I need the guide that carries a door drive along its rack. The rack is greased steel, 15 thick and 36 high, with its long edges chamfered 2 mm. Datum is the rack's sole and the guide's mid-length.

A pinion of 66 mm outside diameter sits 63 above the sole at mid-length. Its teeth are 10 wide, starting 1 mm behind the rack's front face. Behind them a 52 mm boss reaches 2 mm past the rack's back. Two magnetic sensors look at the rack's back, 26.5 either side of the middle and 16 up; each has a locating spigot 30.8 × 10. Steel plates will be fixed to its back for good.

The drive is held by a rod 77 mm behind the rack's middle, which twists the guide and presses one end on the rack with up to 730 N. Keep it under 120 long. It lives in a damp sill. We need 3,000 a year.

The guide must hold the rack front and back, resist twisting and let a pinion in from above. I fold a C from 2 mm S235, laser-cut, so no die is needed. Against the damp it is zinc-plated, once the plates are welded on. Inside it is 15.5 × 37, which gives the rack 0.5 and 1 mm of play. Lips of 12 and 9 keep the rack in at the front.

Length fights the twist, because a longer guide has lower end forces; 108 fits the limit. Both mouths are flared by 0.8 at 30 degrees so that the loaded end doesn't scrape the rack.

The pinion's opening is milled after folding, since it cuts through the upper bend. It is 66 long and 3.5 deep and leaves the front lip standing. The boss hangs 2 mm below the channel's top, so the back is cut down as well, with 1.5 mm to spare. The cut ends in R2 corners there, close to the welds. Two windows of 32 × 11 take the sensor spigots, and four 3.3 holes locate the parts in the welding jig.

The model, in build123d:

```python
"""Channel. x = 0 is its front face, with x running to the back; z = 0 is its underside, 2 below the rack's sole."""

from build123d import *

CHANNEL_L, CHANNEL_H, CHANNEL_D, CHANNEL_T, BEND_R = 108, 41, 19.5, 2, 2
MOUTH_FLARE, MOUTH_ANGLE = 0.8, 30  # both ends lead the rack's teeth in when the rod cocks the channel
LOWER_LIP, UPPER_LIP = 12, 9
GAP_L, GAP_X, GAP_DEPTH, GAP_R = 66, 2, 3.5, 3.5  # opening for the pinion
GAP_ROOT_R = 2  # where the opening ends in the back, close to the welds of the steel plates
WINDOW_L, WINDOW_H, WINDOW_Y, WINDOW_Z = 32, 11, 26.5, 18
BLOCK_H = 22
BLOCK_Y = 48.5
ARM_T = 8
BLOCK_Z = ARM_T + BLOCK_H / 2
JIG_D = 3.3
JIG_HOLES = [(-BLOCK_Y, 32.5), (-BLOCK_Y, BLOCK_Z), (46.5, BLOCK_Z), (46.5, 8.5)]


def outline(corners, plane=Plane.XY):
    """A polygon of (x, y) or (x, y, corner radius)."""
    turning = sum(a[0] * b[1] - a[1] * b[0] for a, b in zip(corners, corners[1:] + corners[:1]))
    with BuildSketch(plane) as sketch:
        Polygon(*[c[:2] for c in corners[::1 if turning > 0 else -1]], align=None)
        for x, y, radius in (c for c in corners if len(c) == 3):
            fillet(sketch.vertices().sort_by_distance((x, y, 0))[0], radius)
    return sketch.sketch


def both_sides(half):
    """A half outline above the X axis, completed by its mirror image."""
    return half + [(c[0], -c[1], *c[2:]) for c in half[::-1] if c[1]]


def pinion_opening():
    end, floor = GAP_L / 2, CHANNEL_H - GAP_DEPTH
    with BuildPart() as opening:
        extrude(outline(both_sides([(GAP_X, end, GAP_R), (CHANNEL_D + 1, end)]), Plane.XY.offset(floor)), GAP_DEPTH)
        extrude(outline([(-end, CHANNEL_H), (-end, floor, GAP_ROOT_R), (end, floor, GAP_ROOT_R), (end, CHANNEL_H)], Plane.YZ), CHANNEL_D + 1, mode=Mode.INTERSECT)
    return opening.part


t, d, h, outer = CHANNEL_T, CHANNEL_D, CHANNEL_H, BEND_R + CHANNEL_T
with BuildPart() as channel:
    extrude(outline([(0, LOWER_LIP), (0, 0, outer), (d, 0, outer), (d, h, outer), (0, h, outer), (0, h - UPPER_LIP), (t, h - UPPER_LIP),
                     (t, h - t, BEND_R), (d - t, h - t, BEND_R), (d - t, t, BEND_R), (t, t, BEND_R), (t, LOWER_LIP)], Plane.XZ),
            CHANNEL_L / 2, both=True)
    add(pinion_opening(), mode=Mode.SUBTRACT)
    with BuildSketch(Plane.YZ.offset(d - t)):
        with Locations((-WINDOW_Y, WINDOW_Z), (WINDOW_Y, WINDOW_Z)):
            Rectangle(WINDOW_L, WINDOW_H)
        with Locations(*JIG_HOLES):
            Circle(JIG_D / 2)
    extrude(amount=t, mode=Mode.SUBTRACT)
    for side in (-1, 1):
        with BuildSketch(Plane((d / 2, side * CHANNEL_L / 2, h / 2), (1, 0, 0), (0, -side, 0))):
            RectangleRounded(d - 2 * t + 2 * MOUTH_FLARE, h - 2 * t + 2 * MOUTH_FLARE, BEND_R + MOUTH_FLARE)
        extrude(amount=t, taper=MOUTH_ANGLE, mode=Mode.SUBTRACT)

result = channel.part
```
